Roof for a robot's body, against rain. Datum: body centre, x right, y rearward.

Side rails at x ±280, 40 wide, end at y ±560. M4 nuts at y ±109, ±327, ±545 (left also 0); M6 at ±379, ±496. Inner bearers: M6 at x ±118, y −379, −496. The nose panel bows forward to y −629.5 with 130 radius corners; its sides stand at x ±299.5.

On top, all on M4:
- radio (172, −170), screws 96 x 174
- aerial (−236, −190), screws y ±29
- camera drum (−169, 0), five feet on 222 diameter from 36°
- vent hood (−90, 268), 66 x 94 inside, screws y ±66; two 80 mm fans blow out here

Cable ways: 30 mm under radio and aerial and at (0, −440), (0, 0); 12 mm at (−83, 28); 12.2 mm at (242, 198), for a stub aerial's sealed M12 foot. Rubber grommets for 2 mm sheet close the ways at (0, −440), (0, 0) and (−83, 28); O-rings under radio and aerial seal theirs.

Welded frame; arm clamps through at M6; else under 3 kg; 24 yearly.

The roof is a flat sheet with many holes, and carries little itself. I cut it by laser from 2 mm 5052, with no folds, and powder coat it. It weighs under 4 kg; steel of that thickness would be about 11.

The outline is a 596 x 1,120 mm rectangle that lies on both rails to their ends, joined to a nose 594 mm wide that follows the bowed panel to y −629.5.

The frame is welded, so its nuts wander. Holes over them are 5 mm for M4 and 7 mm for M6. The fittings on top are located by the deck, so their M4 holes are 4.5 mm. Only the drum foot's over the left rail is 5 mm: its screw goes on into a frame nut, and 4.5 mm would leave it 0.25 mm of play each way where the others have 0.5. I ask the drum's designer for a 5 mm hole in that foot too.

The fans' air leaves through eight slots of 60 x 5 mm at 12 mm pitch. They cover 60 x 89 mm, which fits inside the hood, and open about 2,360 mm². The bars between them are 7 mm wide. Cable ways are plain round holes.

The part in CadQuery (millimetres):

```python
"""Deck."""

import math
import cadquery as cq

TUBE = 25
CAGE_X = 118
NOSE_Y = -615.5
SIDE_RAIL_X = 280
SIDE_RAIL_END = 560
NOSE_FACE = NOSE_Y - TUBE / 2
SKIN_T = 1.5
BODY_HALF = 298
FRONT_R = 130
DECK_T, DECK_SCREW_Y = 2, (-545, -327, -109, 109, 327, 545)
LEAD_HOLE = 12.2
EAR = 7  # the radio's screw holes lie this far inside its sides and beyond its ends
RADIO, RADIO_AT, AERIAL_AT, STUB_AT = (110, 160, 140), (172, -170), (-236, -190), (242, 198)
VENT_AT = (-90, 268)
VENT_SCREW = 66
CHAMBER_CAMERAS = 5
CHAMBER_FOOT = 111
CHAMBER_X = CHAMBER_FOOT - SIDE_RAIL_X  # one foot stands over the side rail
BASE_Y = -498
MOUNT_Y = (403, 520)
MOUNT_HOLE = 24  # from the face of each mounting rail on the deck, at MOUNT_Y, in to its screws
CLEAR = {1.6: 1.8, 2: 2.4, 2.5: 2.9, 3: 3.4, 4: 4.5, 5: 5.5, 6: 6.6, 8: 9, 10: 11}
COARSE = {4: 5, 6: 7, 8: 8.6}  # holes over the welded frame's nuts
SIDES = (-1, 1)


def polar(radius, degrees):
    return radius * math.cos(math.radians(degrees)), radius * math.sin(math.radians(degrees))


def circle_of(pcd, count, start=0):
    return [polar(pcd / 2, start + 360 * k / count) for k in range(count)]


def corners(wide, high):
    return [(i * wide / 2, j * high / 2) for i in SIDES for j in SIDES]


def holes(part, places, d, centre=(0, 0)):
    """Through holes at points (x, y) from the centre."""
    points = [(centre[0] + x, centre[1] + y) for x, y in places]
    return part.pushPoints(points).circle(d / 2).cutThruAll()


MOUNT_SCREW_Y = [y - MOUNT_HOLE for y in MOUNT_Y]
DECK_CABLE_AT, CHAMBER_CABLE_AT, DECK_HOLE = (0, BASE_Y + 58), (0, 0), 30
LAMP_LEAD, LAMP_HOLE = (90, 18), 12  # radius and direction in the chamber
CHAMBER_FEET = circle_of(2 * CHAMBER_FOOT, CHAMBER_CAMERAS, 180 / CHAMBER_CAMERAS)
RADIO_HOLES = corners(RADIO[0] - 2 * EAR, RADIO[1] + 2 * EAR)
AERIAL_HOLES, VENT_HOLES = [(0, -29), (0, 29)], [(0, -VENT_SCREW), (0, VENT_SCREW)]

nose = (
    cq.Workplane("XY", origin=(0, NOSE_FACE - SKIN_T + 150, 0))
    .box(2 * BODY_HALF - 2, 300, DECK_T, centered=(True, True, False))
    .edges("|Z")
    .fillet(FRONT_R)
)
vents = (
    cq.Workplane("XY", origin=(*VENT_AT, 0))
    .rarray(1, 12, 1, 8)
    .slot2D(60, 5)
    .extrude(DECK_T)
)
deck = (
    cq.Workplane("XY")
    .box(2 * BODY_HALF, 2 * SIDE_RAIL_END, DECK_T, centered=(True, True, False))
    .edges("|Z")
    .fillet(4)
    .union(nose)
    .cut(vents)
)

deck = holes(deck, [(side * SIDE_RAIL_X, y) for side in SIDES for y in DECK_SCREW_Y], COARSE[4])
deck = holes(deck, [(side * SIDE_RAIL_X, end * y) for side in SIDES for end in SIDES for y in MOUNT_SCREW_Y], COARSE[6])
deck = holes(deck, [(side * CAGE_X, -y) for side in SIDES for y in MOUNT_SCREW_Y], COARSE[6])
deck = holes(deck, [STUB_AT], LEAD_HOLE)
for centre, spots in (((CHAMBER_X, 0), CHAMBER_FEET), (RADIO_AT, RADIO_HOLES), (AERIAL_AT, AERIAL_HOLES), (VENT_AT, VENT_HOLES)):
    deck = holes(deck, spots, CLEAR[4], centre)
deck = holes(deck, [(-SIDE_RAIL_X, 0)], COARSE[4])  # wider under the drum's foot whose screw goes into a frame nut
deck = holes(deck, [DECK_CABLE_AT, RADIO_AT, AERIAL_AT, CHAMBER_CABLE_AT], DECK_HOLE)  # cable ways
deck = holes(deck, [polar(*LAMP_LEAD)], LAMP_HOLE, (CHAMBER_X, 0))

result = deck
```
